- Closes a robot joint's rear end, carries its turning cable tube and takes heat from the drive board.
- Datum: housing's rear face, z = 0, z outward; x through one cover screw.
- Housing: neck 59.99 across; M2 threads on a 56 circle at 0, 90, 180 and 270°.
- Tube bearing 15 x 21 x 4, z 6 to 10. A 12 mm cable way stays open.
- Board seat: on the housing's rear face, z 0 to 2, 58 across, notched at the screws inward to radius 25.1.
- Drive board: z 6.4 to 8, 57.5 across, bore 24.6, notched at the screws inward to radius 24.8.
- Power plugs: two, 10.2 (radial) x 5.2, 7.7 apart about radius 18.6 at 132°, standing out to z 18.8.
- Signal sockets, axes turned -13°: 7.5 x 3.5 at (-0.6, 14.8) and (-0.6, 19.4); 4.5 x 3.5 at (6.9, 19.4).
- Cell socket 2.1 x 3.9 at (22.8, -0.3); lamp at (18, 2.7).
- Heat pad: flat face at z 11.5, 225°, 3 W.

Heat, a bearing seat and several openings all meet in this cap. Aluminium bar suits them: lip and bearing seat are bored in one chucking, then the inside and windows are milled.

- The top is 2 mm thick, with its inner face at z 11.5 for the heat pad.
- Four lobes reach in to radius 25.4, inside the notches of board and board seat, and carry the screws. The seat's notches are the tighter: they leave just under 0.2 at the lobes' corners. Between them the wall is thinned to 1.5, which leaves the board's round edge 0.75 there, and the seat's 0.5.
- Screw heads sink 2.1, just under the face.
- The bearing boss is 23.6 across, 0.5 clear of the board. Its seat is 21.02, for bonding, since a press fit would squeeze so thin a ring. Behind it a 19 mm relief keeps the shoulder off the turning inner ring.
- One stepped window serves all three signal sockets. The plug window leaves at least 0.55 round the plugs.

The part in CadQuery (millimetres):

```python
"""Rear cover."""

from math import cos, radians, sin
import cadquery as cq

EDGE = 0.3  # edge breaks and lead-ins
M2_CLEAR = 2.2
LENGTH = 60
RING_Z, RING_H = 10, 14.5
RIM_T = 2.5
NECK_D = 60
HOUSING_H = 19.5
COVER_D, COVER_LIP = 62, 1.5
RIM_Z = RING_Z + RING_H
HOUSING_Z = RIM_Z + RIM_T
COVER_Z = HOUSING_Z + HOUSING_H
COVER_H = LENGTH - COVER_Z
SCREW_ANGLES = [0, 90, 180, 270]
TUBE_BEARING = (15, 21, 4)
TUBE_BEARING_Z = 52.5
SEAT_PLAY = 0.02  # the tube bearing's thin outer ring is bonded, not pressed
TUBE_SEAT = TUBE_BEARING[1] + SEAT_PLAY
COVER_PCD = 56
TOP_T, COVER_CHAMFER, CENTRE_HOLE = 2, 0.5, 15.6
LOBE_BORE, SCALLOP_R, SCALLOP_W, SCALLOP_ARC = 50.8, 26.3, 6.4, 65
BOSS_D, BOSS_RELIEF_D, BOSS_RELIEF_H = 23.6, 19, 1.5
HEAD_SEAT_D, HEAD_SEAT_DEPTH = 4.1, 2.1
WINDOW_R, WINDOW_DEPTH, WINDOW_EDGE = 1, 2.3, 0.15
PLUG_ANGLE = 132
PLUG_R = 18.6
PLUG_WINDOW = (12, 14)
SIGNAL_TURN, SIGNAL_ARC_R = -13, 25.9
SIGNAL_LEFT, SIGNAL_STEP, SIGNAL_RIGHT, SIGNAL_LOW, SIGNAL_HIGH = -5, 4.2, 10.4, 12.3, 17
CELL_WINDOW_AT, CELL_WINDOW = (23.2, -0.8), (4, 6.9)
LAMP_AT, LAMP_HOLE = (18, 2.7), 1.8


def polar(r, angle):
    return r * cos(radians(angle)), r * sin(radians(angle))


def circle_of(d, angles):
    return [polar(d / 2, a) for a in angles]


def half_section(*corners):
    """The outline of a turned piece from (diameter, z) corners."""
    return cq.Workplane("XZ").polyline([(d / 2, z) for d, z in corners]).close()


def rims(*places):
    """A filter for the round edges at these (diameter, z)."""
    return lambda e: any(abs(e.radius() - d / 2) < 1e-4 and abs(e.Center().z - z) < 1e-4 for d, z in places)


def arc_slot(r, width, arc, angle):
    inner, outer = r - width / 2, r + width / 2
    start, end = angle - arc / 2, angle + arc / 2
    return (
        cq.Workplane("XY")
        .moveTo(*polar(outer, start))
        .threePointArc(polar(outer, angle), polar(outer, end))
        .tangentArcPoint(polar(inner, end), relative=False)
        .threePointArc(polar(inner, angle), polar(inner, start))
        .tangentArcPoint(polar(outer, start), relative=False)
        .close()
    )


def cover_windows():
    """For the power plugs, the signal sockets and the backup cell's socket."""
    top = cq.Workplane("XY", origin=(0, 0, COVER_H))
    signal = (
        top.polyline([(SIGNAL_LEFT, SIGNAL_LOW), (SIGNAL_STEP, SIGNAL_LOW), (SIGNAL_STEP, SIGNAL_HIGH), (SIGNAL_RIGHT, SIGNAL_HIGH),
                      (SIGNAL_RIGHT, COVER_D), (SIGNAL_LEFT, COVER_D)])
        .close()
        .extrude(-WINDOW_DEPTH)
        .intersect(cq.Workplane("XY", origin=(0, 0, COVER_H)).circle(SIGNAL_ARC_R).extrude(-WINDOW_DEPTH))
        .edges("|Z").fillet(WINDOW_R)
        .rotate((0, 0, 0), (0, 0, 1), SIGNAL_TURN)
    )
    plug = (
        cq.Workplane("XY", origin=(PLUG_R, 0, COVER_H))
        .rect(*PLUG_WINDOW)
        .extrude(-WINDOW_DEPTH)
        .edges("|Z").fillet(WINDOW_R)
        .rotate((0, 0, 0), (0, 0, 1), PLUG_ANGLE)
    )
    cell = (
        cq.Workplane("XY", origin=(*CELL_WINDOW_AT, COVER_H))
        .rect(*CELL_WINDOW)
        .extrude(-WINDOW_DEPTH)
        .edges("|Z").fillet(WINDOW_R)
    )
    return signal.union(plug).union(cell)


ceiling, boss = COVER_H - TOP_T, TUBE_BEARING_Z - COVER_Z
bearing, shoulder = TUBE_SEAT, boss + TUBE_BEARING[2]
cover = (
    half_section((NECK_D, -COVER_LIP), (COVER_D, -COVER_LIP), (COVER_D, COVER_H), (CENTRE_HOLE, COVER_H), (CENTRE_HOLE, shoulder + BOSS_RELIEF_H),
                 (BOSS_RELIEF_D, shoulder + BOSS_RELIEF_H), (BOSS_RELIEF_D, shoulder), (bearing, shoulder), (bearing, boss), (BOSS_D, boss),
                 (BOSS_D, ceiling), (LOBE_BORE, ceiling), (LOBE_BORE, 0), (NECK_D, 0))
    .revolve(360, (0, 0, 0), (0, 1, 0))
)
cover = cover.edges("%CIRCLE").filter(rims((COVER_D, COVER_H), (CENTRE_HOLE, COVER_H))).chamfer(COVER_CHAMFER)
cover = cover.edges("%CIRCLE").filter(rims((COVER_D, -COVER_LIP), (NECK_D, -COVER_LIP), (bearing, boss))).chamfer(EDGE)

# The wall is thinned between four screw lobes
for a in SCREW_ANGLES:
    cover = cover.cut(arc_slot(SCALLOP_R, SCALLOP_W, SCALLOP_ARC, a + 45).extrude(ceiling))

cover = cover.cut(cover_windows())
top = cover.faces(">Z").val()
cover = cover.newObject([e for w in top.innerWires() if len(w.Edges()) > 1 for e in w.Edges()]).chamfer(WINDOW_EDGE)

screws = circle_of(COVER_PCD, SCREW_ANGLES)
cover = (
    cover.faces(">Z").workplane(origin=(0, 0, COVER_H))
    .pushPoints(screws)
    .cboreHole(M2_CLEAR, HEAD_SEAT_D, HEAD_SEAT_DEPTH)
    .faces(">Z").workplane(origin=(0, 0, COVER_H))
    .pushPoints(screws)
    .cskHole(HEAD_SEAT_D, HEAD_SEAT_D + 2 * WINDOW_EDGE, 90, HEAD_SEAT_DEPTH)
    .faces(">Z").workplane(origin=(0, 0, COVER_H))
    .pushPoints([LAMP_AT])
    .cskHole(LAMP_HOLE, LAMP_HOLE + 2 * WINDOW_EDGE, 90, TOP_T)
)

result = cover
```
